Fourteen joints of a small walking robot use the same bracket, so 14,000 are needed a year. It straddles a servo and passes its motion to the next limb.

- On the joint axis: two 20 mm discs, outer faces 51.5 mm apart, each with four M2 threads on a 14 mm circle and a centre screw with a 7 mm head.
- The servo case between them is 20 mm wide. Its rounded nose corners sweep 13.3 mm round the axis, and its lead leaves at the nose.
- Mounting face: 23 mm from the axis, facing away from it.
- That face bolts to a servo bracket, to a horn with four M2 threads in a 9.9 mm square and four plain 2 mm holes between them on the same 14 mm circle, or to another of these yokes turned 90°, either centred or shifted 9.9 mm along one of the two.
- Joined axes must stay square within 0.5°.
- Torque: 0.55 N m for long, 1.7 N m stalled.
- Each gram counts, since the legs lift it.

At 14,000 a year a progressive die pays, so the yoke is a stamped U of 1 mm 5052-H32, powder-coated. The cheeks are 51.7 mm apart inside, 0.1 mm a side over the discs for the coat and the bends' scatter. They are 22 mm wide with round ends, and their 8 mm holes pass the centre screws.

The web carries a 2 × 4 grid of M2 holes at 9.9 mm pitch, so a crossed yoke can bolt on centred or one row along. Screws in clearance holes would not hold the axes square. Two half-sheared pegs, 14 mm apart on the mounting face, enter holes in the neighbouring bracket; 0.06 mm of play after coating is 0.25°. On the horn they enter two of its plain holes, where the looser fit turns the yoke only about the horn's own axis.

The cheeks have no such pegs. In its coated 2.4 mm holes each can sit 0.14 mm off its disc, which tilts an axis by up to 0.28 / 51.5, or 0.31°, in its yoke. Screwed on freely, two crossed yokes could so be 0.25 + 2 × 0.31 = 0.87° out of square, 0.37° too much. So whichever of the two goes onto its discs last has its cheek screws tightened with both servos held square within 0.2° in a jig. The pegs and the first yoke leave up to 0.25 + 0.31 = 0.56°; the last yoke's float takes back 0.31° of it, and the axes end within 0.25°. Four M2 screws, at some 400 N each and a friction of 0.15, then grip a cheek with 240 N. On their circle 0.55 N m is 79 N; a stall's 243 N could just slip the cheek. While it slips, a side load can also shift it by up to 0.28 mm, or 0.31°. One such cheek could leave the axes 0.25 + 0.31 = 0.56° out of square, 0.06° too much, so a joint that has slipped at stall must be squared in the jig again.

One cheek takes the drive torque and twists the web, so 5 mm lips stiffen its long edges. A 1.2 mm round-ended relief parts each lip's bend from the cheek's. At stall the sheet can still yield there; at 0.55 N m I expect it to stay elastic. Thicker sheet would cost mass in every limb.

The part in CadQuery (millimetres):

```python
"""Yoke. Straddles a servo's horn and idler disc."""

import math
import cadquery as cq

T = 1  # thickness of every frame piece
BEND_R = 1  # inside radius of every bend
CORNER = T + BEND_R  # from a square bend's outer face to where the flat begins
FIT = 0.1
M2_CLEAR = 2.4
SERVO_H = 40.5
BOLT_R = 7
DISC_OUT = 5.5
CHEEK_W, CENTRE_HOLE, LIP_H = 22, 8, 5
CHEEK_NECK, LIP_RELIEF, LIP_GAP = 20, 1.2, 0.2  # the cheek's width in its bend, and a round-ended slot between that bend and the lip's
PEG_D, PEG_H, PEG_HOLE = 1.6, 0.5, 1.9  # half-sheared pegs that locate and clock a web on the next; 0.06 of play once coated
YOKE_SPAN, YOKE_REACH = SERVO_H + 2 * (DISC_OUT + FIT), 23  # inside; from the web's back to the axis
WEB_PITCH = BOLT_R * math.sqrt(2)  # the horn's four holes, turned to a square
SPARE_AT, SPARE_D = 14, 2
ANKLE_AHEAD = WEB_PITCH  # the pitch yoke sits one row of holes forward on the roll yoke


def bend(plane, edge, width):
    """A square bend up from the web's edge, with its section on that plane."""
    s = math.sqrt(0.5)
    return (
        cq.Workplane(plane)
        .moveTo(edge, 0)
        .threePointArc((edge + CORNER * s, CORNER * (1 - s)), (edge + CORNER, CORNER))
        .lineTo(edge + BEND_R, CORNER)
        .threePointArc((edge + BEND_R * s, CORNER - BEND_R * s), (edge, T))
        .close()
        .extrude(width / 2, both=True)
    )


def bolt_circle(x=0, y=0):
    return [(x + BOLT_R, y), (x, y + BOLT_R), (x - BOLT_R, y), (x, y - BOLT_R)]


PEGS = [(0, BOLT_R), (0, -BOLT_R)]
CROSS_HOLES = [(x, y) for x in (BOLT_R, -BOLT_R) for y in (-ANKLE_AHEAD, 0, ANKLE_AHEAD)]  # for the pegs of a yoke that lies across, at the hip or the ankle


def u_bracket(span, reach, peg_holes):
    """A web on z = 0 with two stiffening lips, and two round cheeks whose hole circles lie at z = reach."""
    half_w, half_l = CHEEK_W / 2 - CORNER, span / 2 - BEND_R
    lip_end = half_l - LIP_RELIEF
    relief_x, relief_y = half_w - LIP_RELIEF / 2, half_l - LIP_RELIEF / 2
    web = (
        cq.Workplane("XY")
        .moveTo(half_w, -lip_end)
        .lineTo(half_w, lip_end)
        .threePointArc((relief_x, relief_y), (half_w, half_l))
        .lineTo(-half_w, half_l)
        .threePointArc((-relief_x, relief_y), (-half_w, lip_end))
        .lineTo(-half_w, -lip_end)
        .threePointArc((-relief_x, -relief_y), (-half_w, -half_l))
        .lineTo(half_w, -half_l)
        .threePointArc((relief_x, -relief_y), (half_w, -lip_end))
        .close()
        .pushPoints([(0, 0)]).circle(CENTRE_HOLE / 2)
        .rarray(WEB_PITCH, WEB_PITCH, 2, 4).circle(M2_CLEAR / 2)
        .pushPoints([(0, SPARE_AT), (0, -SPARE_AT)]).circle(SPARE_D / 2)
        .pushPoints(peg_holes).circle(PEG_HOLE / 2)
        .extrude(T)
    )
    lip = bend("XZ", half_w, 2 * lip_end).union(
        cq.Workplane("XY")
        .box(T, span - 2 * LIP_GAP, LIP_H - CORNER, centered=(False, True, False))
        .translate((CHEEK_W / 2 - T, 0, CORNER))
    )
    cheek = bend("YZ", half_l, CHEEK_NECK).union(
        cq.Workplane("XZ", origin=(0, span / 2 + T, reach))
        .moveTo(-CHEEK_W / 2, CORNER - reach)
        .lineTo(CHEEK_W / 2, CORNER - reach)
        .lineTo(CHEEK_W / 2, 0)
        .threePointArc((0, CHEEK_W / 2), (-CHEEK_W / 2, 0))
        .close()
        .pushPoints([(0, 0)]).circle(CENTRE_HOLE / 2)
        .pushPoints(bolt_circle()).circle(M2_CLEAR / 2)  # their float lets a jig square the axes before the screws are tightened
        .extrude(T)
    )
    return (
        web.union(lip)
        .union(lip.mirror("YZ"))
        .union(cheek)
        .union(cheek.mirror("XZ"))
    )


pegs = cq.Workplane("XY").pushPoints(PEGS).circle(PEG_D / 2).extrude(-PEG_H)

result = (
    u_bracket(YOKE_SPAN, YOKE_REACH, CROSS_HOLES)
    .union(pegs)
    .cut(pegs.translate((0, 0, T)))
)
```
